The robot's right forearm is two shells clamped round an elbow link and a hand. Yours is the rear one. The front one will copy your outline at the seam, the plane through the elbow axis and the wrist axis. Distances run from the middle of the elbow axis.

The link's barrel is 19.2 in diameter and 16 wide. On each side an 8 mm journal reaches out to 11.95, with an 8 × 1.5 O-ring beside the barrel. A round neck, 10 mm thick, leaves upward. The elbow bends 70° forward, and your shell must stop it when the arm is straight.

The hand's 8 mm peg enters from below at 55 down, with the same O-ring. Its 12 mm flange begins 4 above that face. The hand turns all the way round.

The front shell has spigots 4.2 across and 1 long, with 1.9 holes, on the centre line at 19 and 42 down. With a toy in the hand the elbow must hold about 27 mN·m. Yearly number: 100,000.

ABS, injection moulded, with 1.6 mm walls. The three friction pivots lie in the seam, so each is a plain half bore that the core can form.

Two ribs beside the link's barrel carry the elbow, and one across the lower end carries the wrist. Each has a 10.3 mm seat that squeezes the O-ring by about a quarter, then an 8.25 mm bearing. The wrist's rib ends 3.6 mm up, under the hand's flange, so the hand can turn but not drop out.

The stop for the straight arm is a groove at the top end. Its radius is 5.25 mm, but its axis lies 0.25 in front of the seam, so its floor is 5 mm deep. The 10 mm neck lands along that floor, not on an edge.

The screws go in from this side. Posts of 7.4 mm have 5 mm wells for the heads, and sockets for the front shell's spigots. The outside carries a raised guard and half of two side studs.

The part in build123d (millimetres):

```python
"""Right forearm back. The origin is the middle of the elbow axis; y runs up the arm, and z to the rear from the seam."""

import functools
import math
from collections import namedtuple
from build123d import *

WALL = 1.6
DRAFT, SKIN_DRAFT, SHUT_OFF = 0.6, 2, 3
PILOT, PILOT_DEPTH, SCREW_HOLE = 1.9, 11, 2.6
POST, WELL_POST, WELL, SPIGOT, SPIGOT_L, SEAT = 4.7, 7.4, 5, 4.2, 1, 2.6
JOURNAL = 8
RING_SEAT = 10.3
RING_ROOM = 2.2
JOURNAL_L = 3.7
PLAY = 0.25
DOT_D = 10
ELBOW_RANGE = 70
ELBOW_W = 8
ELBOW_NECK = 5
ELBOW_SCOOP = [(3.5, 5.5, 5), (9.5, 14, 1), (9.5, 20, 0)]
FOREARM = [(-39, -16, 16.5, 18, 3.4), (-25, -17.8, 18.3, 19.5, 3.2), (-11, -17.3, 17.6, 17, 3), (0, -15.3, 15.8, 13.2, 3), (7, -14.5, 15, 10.5, 3), (12.5, -13.2, 13.8, 5.8, 3)]
FOREARM_PANEL = [(-12, -37, 1), (10, -37, 1), (10.5, -22, 40), (7.5, -10, 3), (-9.5, -10, 3), (-13, -22, 40)]
FOREARM_GUARD, CUFF_BLOCK = [(-25, -37, 0), (14, -37, 0), (14.8, -22, 40), (12, -4, 6), (-25, -5, 0)], (-7.5, 11.5, -52.5, -36.5, 3)
WRIST_Y, CUFF_HIGH = -55, 22
CUFF, CUFF_CROWN = [(-15.5, -55, 4), (16.5, -55, 5), (19.3, -35, 1.5), (-18.2, -35, 1.5)], [(-7, -52), (8, -52), (9, -37), (-8, -37)]
CUFF_DOT, FOREARM_DOTS, FOREARM_SCREWS = (0.5, -44), [(15.9, -2), (18.1, -44)], [(0, -19), (0, -42)]


def lean(height, degrees=DRAFT):
    return abs(height) * math.tan(math.radians(degrees))


def box(x0, x1, y0, y1, r=0):
    return [(x0, y0, r), (x1, y0, r), (x1, y1, r), (x0, y1, r)]


def both(half):
    """A symmetric outline from its half at +x."""
    return [*half, *((-x, y, r) for x, y, r in reversed(half) if x)]


def turns(corners):
    """For each corner: its point, the ways in and out, and the angle it turns by, positive where the outline is convex."""
    points = [Vector(c[0], c[1]) for c in corners]
    hand = math.copysign(1, sum(p.cross(q).Z for p, q in zip(points, points[1:] + points[:1])))
    for k, p in enumerate(points):
        into, out = (p - points[k - 1]).normalized(), (points[(k + 1) % len(points)] - p).normalized()
        yield p, into, out, hand * math.atan2(into.cross(out).Z, into.dot(out)), hand


def inset(corners, by):
    moved = []
    for corner, (p, into, out, angle, hand) in zip(corners, turns(corners)):
        p += Vector(0, 0, hand).cross(into + out) * (by / (1 + into.dot(out)))
        r = corner[2] if len(corner) > 2 else 0
        moved.append((p.X, p.Y, r and max(r - math.copysign(1, angle) * by, 0.2)))
    return moved


def shares(corners):
    """The share of the side before and of the side after that each corner's radius takes."""
    sides = [math.dist(c[:2], d[:2]) for c, d in zip(corners, corners[1:] + corners[:1])]
    wants = [c[2] * math.tan(abs(turn[3]) / 2) for c, turn in zip(corners, turns(corners))]
    fits = [min(1, 0.96 * side / (a + b + 1e-9)) for side, a, b in zip(sides, wants, wants[1:] + wants[:1])]
    takes = [want * min(fits[k - 1], fits[k]) for k, want in enumerate(wants)]
    return [(take / sides[k - 1], take / sides[k]) for k, take in enumerate(takes)]


def outline(corners, z=0):
    points, edges, ends = [Vector(c[0], c[1], z) for c in corners], [], []
    for k, (before, after) in enumerate(shares(corners)):
        p = points[k]
        ends.append((p + (points[k - 1] - p) * before, p + (points[(k + 1) % len(points)] - p) * after))
    for k, (start, end) in enumerate(ends):
        if (end - start).length > 1e-6:
            edges.append(Edge.make_tangent_arc(start, points[k] - start, end))
        edges.append(Edge.make_line(end, ends[(k + 1) % len(ends)][0]))
    return Wire(edges)


def taper(first, z0, last, z1):
    return Solid.make_loft([outline(first, z0), outline(last, z1)], ruled=True)


def slab(corners, z0, z1, draft=DRAFT):
    """A prism that has these corners at z0 and narrows toward z1; a negative draft widens it."""
    return taper(corners, z0, inset(corners, lean(z1 - z0, draft)), z1) if draft else Solid.extrude(Face(outline(corners, z0)), (0, 0, z1 - z0))


def peg(at, d, z0, z1, draft=DRAFT):
    """A round pin of diameter d at z0 that narrows toward z1; a negative draft widens it."""
    plane = Plane((at[0], at[1], z0), x_dir=(0.8, 0.6, 0), z_dir=(0, 0, z1 - z0))
    return Solid.make_cone(d / 2, d / 2 - lean(z1 - z0, draft), abs(z1 - z0), plane) if draft else Solid.make_cylinder(d / 2, abs(z1 - z0), plane)


def rod(start, end, d, end_d=None):
    """A cylinder or cone that lies along the parting, its seam turned down."""
    way = Vector(end) - Vector(start)
    plane = Plane(start, x_dir=(0, 0, -1), z_dir=way)
    return Solid.make_cone(d / 2, end_d / 2, way.length, plane) if end_d else Solid.make_cylinder(d / 2, way.length, plane)


def rib(x0, x1, y0, y1, z0, z1=50):
    """A rib that ends at z0 and thickens toward the wall."""
    return slab(box(min(x0, x1), max(x0, x1), min(y0, y1), max(y0, y1)), z0, z1, -DRAFT)


def skinned(sections, closed):
    """A smooth solid over control sections, each a chain of Bezier segments; every third section lies on the skin."""
    faces = [Face.make_bezier_surface([s[j] for s in sections[k:k + 4]]) for k in range(0, len(sections) - 1, 3) for j in range(len(sections[0]))]
    chords = [] if closed else [Edge.make_line(s[-1][-1], s[0][0]) for s in (sections[0], sections[-1])]
    for k, section in enumerate((sections[0], sections[-1])):
        faces.append(Face(Wire([*(Edge.make_bezier(*segment) for segment in section), *chords[k:k + 1]])))
    if not closed:
        rims = [Edge.make_bezier(*(s[end][end] for s in sections[k:k + 4])) for end in (0, -1) for k in range(0, len(sections) - 1, 3)]
        faces.append(Face(Wire([*rims, *chords])))
    return Solid(Shell(faces))


def ring_of(corners, parts, height):
    """The Bezier segments of a rounded outline, at the height that is given for each point."""
    points, segments = [Vector(c[0], c[1], height(c[0], c[1])) for c in corners], []
    for k, (p, (before, after)) in enumerate(zip(points, parts)):
        q = points[(k + 1) % len(points)]
        start, end = p + (points[k - 1] - p) * before, p + (q - p) * after
        segments += [[start, start + (p - start) * 0.6, end + (p - end) * 0.6, end], [end, q + (p - q) * parts[(k + 1) % len(points)][0]]]
    return segments


def pillow(base, crown, high, wall=0.0, full=0.6):
    """A half shell's body: it rises from the outline base and rounds over to the flat crown (an outline, or an inset of the base).
    high: the crown's height, or its heights at two places ((y, z), (y, z)). With wall: the room inside."""
    (y0, z0), (y1, z1) = high if isinstance(high, tuple) else ((0, high), (1, high))
    top = lambda x, y: z0 + (z1 - z0) * (y - y0) / (y1 - y0) - wall
    crown = inset(crown, wall * 0.2) if isinstance(crown, list) else inset(base, max(crown, wall + 0.8))
    base = inset(base, wall)
    parts, waist = shares(base), inset(base, lean(full * max(z0, z1), SKIN_DRAFT))
    edge = [(c[0] + (w[0] - c[0]) * full, c[1] + (w[1] - c[1]) * full) for c, w in zip(crown, waist)]
    levels = (base, lambda x, y: -0.5 * (wall > 0)), (waist, lambda x, y: full * top(x, y)), (edge, top), (crown, top)
    return skinned([ring_of(corners, parts, height) for corners, height in levels], True)


def rates(rows, ends):
    """Steps between rows, and the slopes of curves that pass through them without overshooting; a round end turns inward."""
    steps = [math.hypot(b[0] - a[0], max(abs(v - u) for u, v in zip(a[1:4], b[1:4]))) for a, b in zip(rows, rows[1:])]
    chords = [[(v - u) / h for u, v in zip(a, b)] for a, b, h in zip(rows, rows[1:], steps)]
    middle = [[2 * p * q / (p + q) if p * q > 0 else 0 for p, q in zip(a, b)] for a, b in zip(chords, chords[1:])]
    first, last = ([c[0] * 0.2, *(v * 1.5 for v in c[1:4]), *c[4:]] if is_round else c for c, is_round in zip((chords[0], chords[-1]), ends))
    return steps, [first, *middle, last]


def inner_rows(rows, wall, ends):
    """The rows of the room inside a wall. It runs on past an end that isn't round."""
    moved = []
    for k, (row, rate) in enumerate(zip(rows, rates(rows, ends)[1])):
        grows = [-rate[1] / rate[0], rate[2] / rate[0], rate[3] / rate[0]]
        shift = wall * sum(g / math.hypot(1, g) for g in grows) / 3
        if k in (0, len(rows) - 1):
            shift = (wall if ends[k > 0] else -0.5 * (wall > 0)) * (-1 if k else 1)
        low, high, top = (wall * math.hypot(1, g) - shift * g for g in grows)
        moved.append((row[0] + shift, row[1] + low, row[2] - high, row[3] - top, *row[4:]))
    return moved


def control_rows(rows, wall, ends):
    rows = inner_rows(rows, wall, ends) if wall else rows
    (steps, slopes), net = rates(rows, ends), [rows[0]]
    for a, b, p, q, h in zip(rows, rows[1:], slopes, slopes[1:], steps):
        net += [[v + s * h / 3 for v, s in zip(a, p)], [v - s * h / 3 for v, s in zip(b, q)], b]
    return net


def arch(rows, wall=0.0, along="y", ends=(True, True), crest=None):
    """A half shell's body, lofted through arches (place, from, to, height, fullness): fullness 2 is an ellipse, 5 nearly square.
    A sixth size is the fullness on the far side of the crest. With wall: the room inside."""
    net, sections, floor = control_rows(rows, wall, ends), [], -0.5 * (wall > 0)
    for place, low, high, top, *fullness in net:
        near, far = ((2 ** (-1 / n) - 0.5) / 0.375 for n in (fullness[0], fullness[-1]))
        middle, tilt = (low + high) / 2 if crest is None else crest, lean(1, SKIN_DRAFT) * (1 - 2 * (place - net[0][0]) / (net[-1][0] - net[0][0]))
        spots = [(low, floor), (low + lean(near * top, SKIN_DRAFT), near * top), (middle - near * (middle - low), top), (middle, top),
                 (middle + far * (high - middle), top), (high - lean(far * top, SKIN_DRAFT), far * top), (high, floor)]
        points = [Vector(v, place + tilt * z, z) if along == "y" else Vector(place + tilt * z, v, z) for v, z in spots]
        sections.append([points[:4], points[3:]])
    return skinned(sections, False)


def relief(skin, shapes):
    """What these shapes have inside a skin: a raised panel that follows the surface."""
    return [solid for shape in shapes for solid in (shape & skin).solids()]


Form = namedtuple("Form", "body room openings wells studs", defaults=((), (), ()))


def posts(spots, wells, d=POST, z=0):
    """Screw posts of a shell: wide ones with wells for the heads, or slim ones with pilot holes."""
    return [peg(at, WELL_POST, z, 45, -DRAFT) if wells else peg(at, d, z, 45, -DRAFT) - peg(at, PILOT, z, z + PILOT_DEPTH) for at in spots]


def screw_features(spots, wells):
    """Openings, wells and studs of a shell's screws: each slim post's spigot locates in the wide post of the other half."""
    if wells:
        seats = [peg(at, SPIGOT + PLAY, -1, SPIGOT_L, 0) + peg(at, SCREW_HOLE, 0, SEAT, 0) for at in spots]
        return seats, [peg(at, WELL, SEAT, 45, -DRAFT) for at in spots], []
    return [], [], [peg(at, SPIGOT, 0, -SPIGOT_L, 8) - peg(at, PILOT, 0, -2, -8) for at in spots]


def friction_seat(start, way, beyond=0.6):
    """The half bores of a friction pivot, from the face where the journal enters: the O-ring's seat, then the bearing."""
    profile = [(-1.5, 0), (-0.5, RING_SEAT / 2), (RING_ROOM - 0.1, RING_SEAT / 2), (RING_ROOM, (JOURNAL + PLAY) / 2), (JOURNAL_L + beyond, (JOURNAL + PLAY) / 2), (JOURNAL_L + beyond + 0.1, 0)]
    return Plane(start, x_dir=way, z_dir=(0, 0, 1)) * Rot(-90, 0, 0) * Solid.revolve(Face(Wire.make_polygon(profile)), 360, Axis.X)


def drum(profile, at, angle=0, turn=180):
    """The upper half of a turned shape whose axis lies in the parting: profile is (along, radius), from at in the direction angle."""
    face = Face(Wire.make_polygon([(profile[0][0], 0), *profile, (profile[-1][0], 0)]))
    return Pos(*at) * Rot(0, 0, angle) * Rot(0 if turn == 180 else -90, 0, 0) * Solid.revolve(face, turn, Axis.X)


def side_dot(at, angle, d, proud=1.0):
    """A round stud on a side wall, split by the seam."""
    return drum([(-2.5, d / 2 + 0.8), (proud - 0.4, d / 2 + 0.4), (proud, d / 2 - 0.3), (proud + 0.15, 0.5)], at, angle)


@functools.cache
def forearm_form(back):
    seats, wells, spigots = screw_features(FOREARM_SCREWS, back)
    ends, inner = (False, True), ELBOW_W + PLAY
    with BuildPart() as body:
        add([arch(FOREARM, ends=ends), pillow(CUFF, CUFF_CROWN, CUFF_HIGH, full=0.52)])
        add([side_dot(at, angle, DOT_D - 1.5) for at, angle in zip(FOREARM_DOTS, (8, -6))])
        add(relief(arch(FOREARM, -0.45, ends=ends), [slab(FOREARM_GUARD, -1, 25, 2)]))
        if not back:
            add(relief(arch(FOREARM, -1, ends=ends), [slab(FOREARM_PANEL, 8, 25, 2)]))
            add(relief(pillow(CUFF, CUFF_CROWN, CUFF_HIGH + 0.7, full=0.52), [slab(box(*CUFF_BLOCK), 12, 25, 2)]))
            add(peg(CUFF_DOT, DOT_D, CUFF_HIGH - 1, CUFF_HIGH + 1.4, 20))
    with BuildPart() as room:
        add([arch(FOREARM, WALL, ends=ends), pillow(CUFF, CUFF_CROWN, CUFF_HIGH, WALL, 0.52)])
        add([rib(side * (inner + 0.15), side * (inner + JOURNAL_L - 0.4), -7.5, 15, 0, 25) for side in (-1, 1)], mode=Mode.SUBTRACT)
        add(rib(-7, 7, WRIST_Y - 1, WRIST_Y + JOURNAL_L - 0.1, 0), mode=Mode.SUBTRACT)
        add(posts(FOREARM_SCREWS, back), mode=Mode.SUBTRACT)
    slope = math.tan(math.radians(90 - ELBOW_RANGE))
    start = -ELBOW_NECK / math.sin(math.radians(ELBOW_RANGE))
    half = ELBOW_NECK + PLAY
    if back:  # the groove's floor stops the straight arm; the front shell's slot stops the bent one
        slot = rod((0, 0, -PLAY), (0, 20, -PLAY), 2 * half)
    else:
        slot = taper(box(-half - 0.2, half + 0.2, start - slope, 20, half), -1, box(-half, half, start + 18 * slope, 19, half - 0.1), 18)
        wells.append(slab(both(ELBOW_SCOOP), 3, 18, -SHUT_OFF))
    pivots = [friction_seat((side * inner, 0, 0), (side, 0, 0)) for side in (-1, 1)]
    return Form(body.part, room.part, [*seats, slot, *pivots, friction_seat((0, WRIST_Y, 0), (0, 1, 0))], wells, spigots)


form = forearm_form(True)

with BuildPart() as piece:
    add(form.body)
    add(form.room, mode=Mode.SUBTRACT)
    for cuts in (form.openings, form.wells):
        if cuts:
            add(list(cuts), mode=Mode.SUBTRACT)
    if form.studs:
        add(list(form.studs))

result = piece.part
```
